This part closes the tail end of an air cylinder and carries its mounting. The barrel is 140 mm in bore and 148 mm outside, sealed by a 135 x 3 mm O-ring, and four M12 tie rods on a 116 mm square hold the ends together. An M27 x 2 stud on the axis takes the full force, 12.3 kN at 0.8 MPa; its lock nut is 41 mm across flats. Air enters from behind through a G1/2 valve, 27 mm across flats, and a G1/8 port senses the pressure. On both sides a bar passes 74 mm from the axis, alongside the part of the cover that is more than 55 mm above it, and the barrel may roll 1.5 degrees. The plant needs 120 a year.

Room beside the bars decides the outline. A plain 148 mm square would touch them, so only a 36 mm flat on each side is full width. From there the sides fall away to 70.5 mm at the corners. Where the bars pass, that leaves about 2.5 mm, and still about 1 mm when the barrel has rolled.

I mill it from 6061 aluminium, 36 mm thick, and turn the 12 mm spigot with its O-ring groove. The M27 thread is 30 mm deep and blind, so it can't leak. The tie rods screw into blind threads from the barrel's side, and no nuts stand out behind.

The G1/2 port lies 46 mm off the axis. There the valve's hexagon clears the lock nut, and the 12 mm passage still opens inside the bore. The G1/8 port has its own 6 mm passage.

CAD program (FreeCAD, mm):

```python
"""Rear cover. z runs along the axis from the back face toward the barrel; x points down, and the bars pass on both sides in y."""

import FreeCAD as App
import Part
from FreeCAD import Vector

UP = Vector(0, 0, 1)
DOWN = Vector(0, 0, -1)
BOTH = (1, -1)
G18, G12 = 9.73, 20.96  # ISO 228 pipe threads G1/8 and G1/2
PITCH = {12: 1.75, 27: 2, G18: 0.907, G12: 1.814}
CORE = {12: 10.2, 27: 25, G18: 8.8, G12: 19}  # tapping drills


def corners_of(w, h, x=0, y=0):
    return [(x + i * w / 2, y + j * h / 2) for i in BOTH for j in BOTH]


def bore(at, along, points):
    """Turns the half section (radius, depth) of a hole into its cutter."""
    points = [Vector(r, 0, z) for r, z in points]
    cutter = Part.Face(Part.makePolygon(points + points[:1])).revolve(Vector(0, 0, 0), UP, 360)
    cutter.Placement = App.Placement(Vector(*at), App.Rotation(UP, along))
    return cutter


def hole(at, along, d, depth):
    """A drilled hole."""
    r = d / 2
    return bore(at, along, [(0, 0), (r, 0), (r, depth), (0, depth + 0.6 * r)])


def tapped(at, along, size, depth):
    r, wide = CORE[size] / 2, size / 2
    deep = depth + 3 * PITCH[size]
    return bore(at, along, [(0, 0), (wide, 0), (wide, depth), (r, depth), (r, deep), (0, deep + 0.6 * r)])


PORT_DEEP = 14
BORE = 140
BARREL_D = 148
COVER_W = BARREL_D
COVER_R = 13
COVER_T = 36
COVER_SPIGOT = 12
COVER_FLAT, COVER_CORNER = 36, 70.5  # the sides fall away from the flat in their middle, so that the corners pass between the bars
TIE_RODS = corners_of(116, 116)
TIE_ENTERS = 22
STUD_ENTERS = 28
COVER_RING, COVER_GROOVE = BORE - 5, (40, 44)
PORT_R = 46
REAR_SENSE = (34, -40)
REAR_COVER_HOLES = [
    *[tapped((x, y, COVER_T), DOWN, 12, TIE_ENTERS + 3) for x, y in TIE_RODS],
    tapped((PORT_R, 0, 0), UP, G12, PORT_DEEP),
    hole((PORT_R, 0, COVER_T + COVER_SPIGOT), DOWN, 12, 34),
    tapped((0, 0, 0), UP, 27, STUD_ENTERS + 2),
    tapped((*REAR_SENSE, 0), UP, G18, 12),
    hole((*REAR_SENSE, COVER_T + COVER_SPIGOT), DOWN, 6, 34),
]


def cover_plate():
    quarter = [(COVER_W / 2, COVER_FLAT / 2), (COVER_CORNER, COVER_CORNER), (COVER_FLAT / 2, COVER_W / 2)]
    points = []
    for k in range(4):
        points += [Vector(x, y, 0) for x, y in quarter]
        quarter = [(-y, x) for x, y in quarter]
    plate = Part.Face(Part.makePolygon(points + points[:1])).extrude(Vector(0, 0, COVER_T))
    corners = [e for e in plate.Edges if min(abs(e.CenterOfMass.x), abs(e.CenterOfMass.y)) > COVER_CORNER - 1]
    return plate.makeFillet(COVER_R, corners)


def cover_spigot(lead=1):
    """The spigot with its ring groove and a lead-in chamfer."""
    r, ring, top = (BORE - 0.1) / 2, COVER_RING / 2, COVER_T + COVER_SPIGOT
    low, high = COVER_GROOVE
    half = [(0, COVER_T), (r, COVER_T), (r, low), (ring, low), (ring, high), (r, high), (r, top - lead), (r - lead, top), (0, top)]
    points = [Vector(x, 0, z) for x, z in half]
    return Part.Face(Part.makePolygon(points + points[:1])).revolve(Vector(0, 0, 0), UP, 360)


cover = cover_plate().fuse(cover_spigot()).removeSplitter()
for cutter in REAR_COVER_HOLES:
    cover = cover.cut(cutter)

result = cover
Part.show(result)
```
